- The jaw that holds the stem while a blade slices past, and the lever behind it, in pruning shears. Damp use, oiled by the owner.
- Datum: pivot at (0, 0), y toward the tips, cutting plane z = 0. This part lies in front and turns 35° anticlockwise to open, 1.5° the other way when squeezed.
- Journal 8.13 mm; the screw head's underside is at z = 3.67, with a 0.25 mm washer below it.
- Closed, it must cover the blade's edge: (-4.1, 54), (-15.9, 33.5) rounded at 48 mm, (-8.2, 4.1). Open, it takes 18 mm stems.
- Stop pin: 3.8 mm shank at (-13.35, 9.2), loaded with 1,430 N.
- A latch nose 4.7 mm wide pushes with 61 N at (-11.5, -6.4), along the line from (-5, -21.7).
- Plastic grip: x 10 to 25 at y = -69, 4 to 19 at -106, 0 to 12 at -134. Its peg points along -x at y = -44 to x = 4.5.
- Loads: 300 N at y = -100, 1,200 N from a stem 25 mm out, 1,500 N at the pivot.
- 200,000 a year.

Head and washer leave room for a 3.4 mm plate. It is C45 steel, blanked from coil and hardened, as it carries 30 Nm past the pivot; oil slows the rust.

The jaw's inner edge is hollow, rounded at 42 mm, so that a stem settles in it. The edge is shaved square over 2 mm from the cutting plane, which gives the blade a clean corner to pass, and is relieved at 60° above that. The front outline is rounded by 0.3 mm; the cutting side stays sharp.

The bore is 8.2 mm, for 0.07 mm of play on the journal. The pin's hole is 3.9 mm, small for this thickness, so it is drilled.

The heel's face is square to the line to (-5, -21.7), so its push on the latch has no turning effect.

Two notches on the tang's inner edge key the grip. A tongue 5 mm wide enters the peg and ends 2.5 mm short of its tip.

CAD program (FreeCAD, mm):

```python
"""Hook."""

import FreeCAD as App
import Part
from FreeCAD import Vector
from math import cos, radians, sin, tan


def polar(radius, angle, centre=(0, 0)):
    return (centre[0] + radius * cos(radians(angle)), centre[1] + radius * sin(radians(angle)))


HOOK_T = 3.4
BORE = 8.2
PIN_RADIUS, PIN_ANGLE = 16.2, 145.5
PIN_AT = polar(PIN_RADIUS, PIN_ANGLE)
PIN_HOLE = 3.9
LATCH_AT, LATCH_TURN = (-5, -21.7), 13
NOSE_RADIUS, NOSE_ANGLE, NOSE_PLAY = 16.6, 100, 0.05
SPRING_X = 4.5
SPRING_Y = -44
TONGUE_W, TONGUE_COVER = 5, 2.5  # a tongue of the tang stiffens the grip's peg
RELIEF, RELIEF_LAND = 60, 2  # along the hook's hollow edge, whose land is shaved square
HOOK_ROUND = 0.3  # the die rounds the hook's front; its cutting side stays sharp
HEEL = polar(NOSE_RADIUS + NOSE_PLAY, NOSE_ANGLE + LATCH_TURN, LATCH_AT)
HEEL_SLOPE = NOSE_ANGLE + LATCH_TURN - 90  # square to the line to LATCH_AT, which the latch turns about, so that the heel's push can't turn it


def tongue(side, root):
    """The corners of the tang's tongue, from the tang's edge at x = root toward -x (side 1) or +x (side -1)."""
    tip, half = SPRING_X + side * TONGUE_COVER, side * TONGUE_W / 2
    return [(x, SPRING_Y + y, 1.8) for x, y in ((root, half), (tip, half), (tip, -half), (root, -half))]


HOOK_EDGE = [(12.6, 7.2, 6), (-4.4, 10.6, 9), (-12.6, 33, 42), (-2.1, 54.6, 1.2)]
HOOK_HEEL = [(*polar(-1.6, HEEL_SLOPE, HEEL), 0.8), (*polar(2.1, HEEL_SLOPE, HEEL), 1.2), (-4.2, -12.8, 6), (0.8, -13.5, 4), (8, -20.3, 8)]
HOOK_TANG = [(12.2, -32.2, 2), (16, -35.8, 5), *tongue(1, 16), (14.4, -62, 60), (11.2, -91, 2), (12.8, -94, 2), (10.4, -96.5, 2),
             (8, -110, 2), (9.2, -113, 2), (6.8, -115.5, 2), (4, -128, 30), (2.8, -141, 1.8), (6.8, -142, 1.8), (10, -133.5, 30),
             (19.4, -97, 200), (24.6, -52, 100), (24.2, -34, 20), (21, -24, 0.8)]
HOOK = [*HOOK_EDGE, (-4.8, 55.6, 1.6), (-21.6, 31.5, 50), *HOOK_HEEL, *HOOK_TANG, (23, -23, 0.5)]


def corner_arc(before, corner, after):
    """The start, middle and end of the arc that rounds a corner (x, y, radius)."""
    at, radius = Vector(*corner[:2]), corner[2]
    u = (Vector(*before[:2]) - at).normalize()
    v = (Vector(*after[:2]) - at).normalize()
    half = u.getAngle(v) / 2
    reach = radius / tan(half)
    return at + u * reach, at + (u + v).normalize() * (radius / sin(half) - radius), at + v * reach


def outline(corners):
    """A closed wire from corners (x, y, radius)."""
    arcs = [corner_arc(*c) for c in zip([corners[-1], *corners[:-1]], corners, [*corners[1:], corners[0]])]
    edges = []
    at = arcs[-1][2]
    for start, middle, end in arcs:
        edges += [Part.LineSegment(at, start).toShape(), Part.Arc(start, middle, end).toShape()]
        at = end
    return Part.Wire(edges)


def edge_path(corners, before, after):
    """The line of a cutting edge, run on past its first and last corner."""
    a, b, c, d = (Vector(*p[:2]) for p in (*corners[:2], *corners[-2:]))
    at = a + (a - b).normalize() * before
    last = d + (d - c).normalize() * after
    edges = []
    for triple in zip(corners, corners[1:], corners[2:]):
        start, middle, end = corner_arc(*triple)
        edges += [Part.LineSegment(at, start).toShape(), Part.Arc(start, middle, end).toShape()]
        at = end
    edges.append(Part.LineSegment(at, last).toShape())
    return Part.Wire(edges)


HOOK_PATH = edge_path(HOOK_EDGE, 3, 3)


def wheel(path, angle, land, depth):
    """What grinding takes off left of the path, from the top of the land to that depth, both measured from the cutting plane."""
    slope = 1 / tan(radians(angle))
    top = depth + 0.2
    first = path.Edges[0]
    start, along = first.valueAt(first.FirstParameter), first.tangentAt(first.FirstParameter)
    left = Vector(0, 0, 1).cross(along)
    corners = [(-2, land - 2 / slope), ((top - land) * slope, top), (-2, top)]
    points = [start + left * x + Vector(0, 0, z) for x, z in corners]
    profile = Part.makePolygon([*points, points[0]])
    return path.makePipeShell([profile], True, False)


def make_hook():
    hook = Part.Face(outline(HOOK)).extrude(Vector(0, 0, HOOK_T))
    front = [e for e in hook.Edges if e.BoundBox.ZMin > HOOK_T - 0.01]
    hook = hook.makeFillet(HOOK_ROUND, front)
    hook = hook.cut(Part.makeCylinder(BORE / 2, HOOK_T + 2, Vector(0, 0, -1)))
    hook = hook.cut(Part.makeCylinder(PIN_HOLE / 2, HOOK_T + 2, Vector(*PIN_AT, -1)))
    return hook.cut(wheel(HOOK_PATH, RELIEF, RELIEF_LAND, HOOK_T)).removeSplitter()


result = make_hook()
Part.show(result)
```
